The lower and front edges of a surveying instrument's left side cover take the knocks when it is set down or put in its case. We need a replaceable guard over them that also carries the lower height mark, 158 mm under the tilting axis. From the point where the axes cross (y to the rear, z up), its two M3 screws are at (-45.5, 25) and (14.5, -152.5), and pass through the cover into threads 66 mm out from the middle. The cover's outer skin is a given surface; under the guard the cover lies 2.3 mm below it, but only 1.15 mm at its sealing land, 67.6 to 69.4 mm out. In front of y = -41 the cover ends at about z = 36, to leave a step for the handle's foot. At each of the guard's two screws it has a 10 mm well, whose floor is 80.8 mm out. A trim band borders the guard, about 38 mm in front of the vertical axis (45 beside the tilting axis) and 144 mm under the tilting axis, and the handle's guard begins at z = 50. Outdoors, -20 to +50 deg C, 2,500 a year.

A guard that stands well off the cover would have to take each knock alone. This one is an L-shaped shell 2.2 mm thick in a space of 2.3, so after 0.1 mm of give the cover behind it takes the blow. Its rim thins to 1 mm over the last 2.8 mm toward the frame, to pass the cover's sealing land, which backs it after 0.15 mm. The top 14 mm of the front arm has no cover behind it, because of the step for the handle's foot: there the 2.2 mm wall takes a knock alone, so the first mouldings must be struck there at -20 deg C. ASA suits a moulding that lives in the sun.

The outside continues the given skin, with its outer edge rounded at 2.7 mm. The edges toward the trim have 0.6 degrees of draft.

Two bosses take the screws. Their heads sit in 6.4 mm wells, 82.5 mm out from the middle, so nothing stands proud. An M3 x 25 screw then has 25 - 16.5 = 8.5 mm in the frame, and it clamps guard and cover together. The guard comes off with two screws.

The height mark is moulded in, as a ledge 23 mm long and about 0.9 mm proud. Its lower edge is the 158 mm line, with a shallow groove above it.

CAD program (CadQuery, mm):

```python
"""Left guard. Here z is 0 on the floor, 238 under the point where the axes cross. It is drawn on +x, and mirrored to the left side."""

import math
import cadquery as cq

SEAT_Z = 42  # the tribrach's seat above the floor
AXIS_Z = SEAT_Z + 196  # tilting axis
NOTCH_Z = AXIS_Z - 158  # lower height mark
DRAFT = 1.0
WALL = 2.0  # mouldings
GASKET_GAP = 0.8
FOAM_GAP = 1.6
CLEAR = {1.6: 1.8, 2: 2.4, 2.5: 2.9, 3: 3.4, 4: 4.5, 5: 5.5, 6: 6.6}


def outline(corners, plane, height, inset=0.0, least=0.3):
    """A closed wire through corners (u, v, radius), counter-clockwise. inset moves all sides inward, or each side by its own amount."""
    count = len(corners)
    insets = inset if isinstance(inset, (list, tuple)) else [inset] * count
    points = [cq.Vector(c[0], c[1]) for c in corners]
    ways = [(points[(k + 1) % count] - points[k]).normalized() for k in range(count)]
    bends = []
    for k, corner in enumerate(corners):
        a, b, before, after = ways[k - 1], ways[k], insets[k - 1], insets[k]
        sine = a.cross(b).z
        point = points[k] + (b * before - a * after) * (1 / sine)
        radius = max(corner[2] - math.copysign(1, sine) * (before + after) / 2, min(least, corner[2])) if len(corner) > 2 and corner[2] else 0
        half = abs(math.atan2(sine, a.dot(b))) / 2
        reach = radius * math.tan(half)
        crest = point + (b - a).normalized() * (radius / math.cos(half) - radius) if radius else None
        bends.append((point - a * reach, crest, point + b * reach))
    wire = cq.Workplane(plane).workplane(offset=height).moveTo(bends[0][0].x, bends[0][0].y)
    for k, (_, crest, end) in enumerate(bends):
        if crest is not None:
            wire = wire.threePointArc((crest.x, crest.y), (end.x, end.y))
        following = bends[(k + 1) % count][0]
        wire = wire.lineTo(following.x, following.y)
    return wire.close()


def lofted(corners, levels, least=0.3):
    """A solid through one outline at two levels (x, inset)."""
    low, high = [outline(corners, "YZ", x, inset, least).val() for x, inset in levels]
    sides = []
    for a, b in zip(low.Edges(), high.Edges()):
        if a.geomType() == "LINE":
            rim = [a.startPoint(), a.endPoint(), b.endPoint(), b.startPoint()]
            sides.append(cq.Face.makeFromWires(cq.Wire.makePolygon(rim, close=True)))
        else:
            sides.append(cq.Face.makeRuledSurface(a, b))
    shell = cq.Shell.makeShell([cq.Face.makeFromWires(low), *sides, cq.Face.makeFromWires(high)])
    return cq.Workplane(obj=cq.Solid.makeSolid(shell))


def lean(length, angle=DRAFT):
    return abs(length) * math.tan(math.radians(angle))


def drafted(corners, start, end, angle=DRAFT):
    """A prism along x that narrows from start to end by the draft angle."""
    return lofted(corners, [(start, 0.0), (end, lean(end - start, angle))])


def prism(corners, start, end, plane, inset=0.0):
    return outline(corners, plane, start, inset).extrude(end - start)


def oblong(u0, u1, v0, v1, radius=0.0):
    return [(u0, v0, radius), (u1, v0, radius), (u1, v1, radius), (u0, v1, radius)]


def centred(width, height, radius=0.0, at=(0, 0)):
    return oblong(at[0] - width / 2, at[0] + width / 2, at[1] - height / 2, at[1] + height / 2, radius)


def peg(at, along, d, length, angle=DRAFT):
    """A boss or core pin, d across at its root."""
    return cq.Solid.makeCone(d / 2, d / 2 - lean(length, angle) if angle > 0 else d / 2 + lean(length, -angle), length, cq.Vector(*at), cq.Vector(*along))


def softened(body, radius):
    """Rounds the edge that runs round the faces which look outward, along +x."""
    edges = [edge for face in body.faces().vals() if face.normalAt().x > 0.8 for edge in face.Edges()]
    return body.newObject([edge for edge in edges if sum(edge.isSame(other) for other in edges) == 1]).fillet(radius)


RIB_Y = 33
FRAME_X = 66
FRAME_BOTTOM, FRAME_TOP = 69, 300
STEP_Y, STEP_Z = -44, 277  # the step that the handle's foot stands in
FLANK = [(-60.5, FRAME_BOTTOM + 0.7, 14), (0, FRAME_BOTTOM), (61.5, FRAME_BOTTOM + 0.7, 3), (63, 175, 2000), (54, 294.5, 12), (27, 299.5, 120), (0, FRAME_TOP)]
FRONT_BOW = (-65, 165, 1500)
FRAME_SIDE = [*FLANK, (STEP_Y, 299.3, 1.5), (STEP_Y, STEP_Z, 1), (-58.7, STEP_Z - 0.3, 1), FRONT_BOW]
COVER_SCREWS = [(41, 280.5), (-45.5, 263), (14.5, 85.5), (-RIB_Y, 85.5)]  # the last lies under the guard
RIM_X, OUT_X = FRAME_X + GASKET_GAP, 96
LAND_X = FRAME_X + FOAM_GAP
LAND_LIP = 1
LAND_T = 1.8
SHELL_SIDE = [*((*c[:2], c[2] if len(c) > 2 else 300) for c in FLANK), (-57.4, 299.3, 4), FRONT_BOW]
SHELL_LEAN = [5.5, 5.5, 9, 9, 5, 5, 5, 8.4, 8.4]  # how far each side has drawn in at OUT_X
TUB_LEAN = [5.5, 5.5, 9, 9, 5, 5, 5, 1, 1, 8.4, 8.4]
CHEEK = [(40, 60), (76, 60), (88.4, 78, 15), (91.5, 160, 1800), (83.6, 357, 60), (74, 389), (40, 389)]  # the sides, seen from the front
TUB_DEPTH = WALL + 0.3  # the cover runs on under trim and guard
GUARD_SEAM_Z = 288
CREASE = 2.7
TRIM_FIELD = [(-38.5, 93.7, 13), (90, 93.7), (90, 320), (-35.3, 320), (-36.9, 259, 5), (-44.8, 251, 5), (-45.3, 222, 5), (-38.7, 214, 5)]
SCREW_SEAT_X, SCREW_WELL = 82.5, 6.4


def cheek(inset=0.0):
    return prism(CHEEK, -90, 90, "XZ", inset)


def side_skin(inset=0.0, start=RIM_X):
    levels = [(x, [inset + v * (x - RIM_X) / (OUT_X - RIM_X) for v in SHELL_LEAN]) for x in (start, OUT_X)]
    return lofted(SHELL_SIDE, levels, least=3).intersect(cheek(inset))


def field(corners, angle):
    return drafted(corners, RIM_X - 3, OUT_X, angle)


def rebate(lip, top):
    """The room inside a lip that runs round the frame's rim."""
    return lofted(FRAME_SIDE, [(x, [lip + v * (x - RIM_X) / (OUT_X - RIM_X) for v in TUB_LEAN]) for x in (RIM_X - 1, top)], least=3)


def under_seam():
    return drafted(oblong(-100, 100, 0, GUARD_SEAM_Z), RIM_X - 3, OUT_X, angle=0.6)


def guard():
    edge = (
        softened(side_skin(), CREASE)
        .intersect(under_seam())
        .cut(side_skin(TUB_DEPTH - 0.1, RIM_X - 2))
        .cut(rebate(LAND_LIP, LAND_X + LAND_T + 0.2))
        .cut(field(TRIM_FIELD, -0.6))
    )
    for (y, z), top in zip(COVER_SCREWS[1:3], (86.2, 87.4)):
        edge = (
            edge.union(cq.Workplane(obj=peg((top, y, z), (-1, 0, 0), 9.5, top - SCREW_SEAT_X + 1.7)))
            .cut(cq.Workplane(obj=peg((SCREW_SEAT_X, y, z), (1, 0, 0), SCREW_WELL, 10, -DRAFT)))
            .cut(cq.Workplane("YZ", origin=(78, y, z)).circle(CLEAR[3] / 2).extrude(6))
        )
    return (
        edge.union(drafted(centred(23, 1.6, 0.5, (0, NOTCH_Z + 0.8)), 86.8, 89.2, angle=5))
        .cut(prism(centred(20, 2.2, 0.5, (-1, NOTCH_Z + 3)), 87.7, 92, "YZ"))
    )


result = guard().mirror("YZ")
```
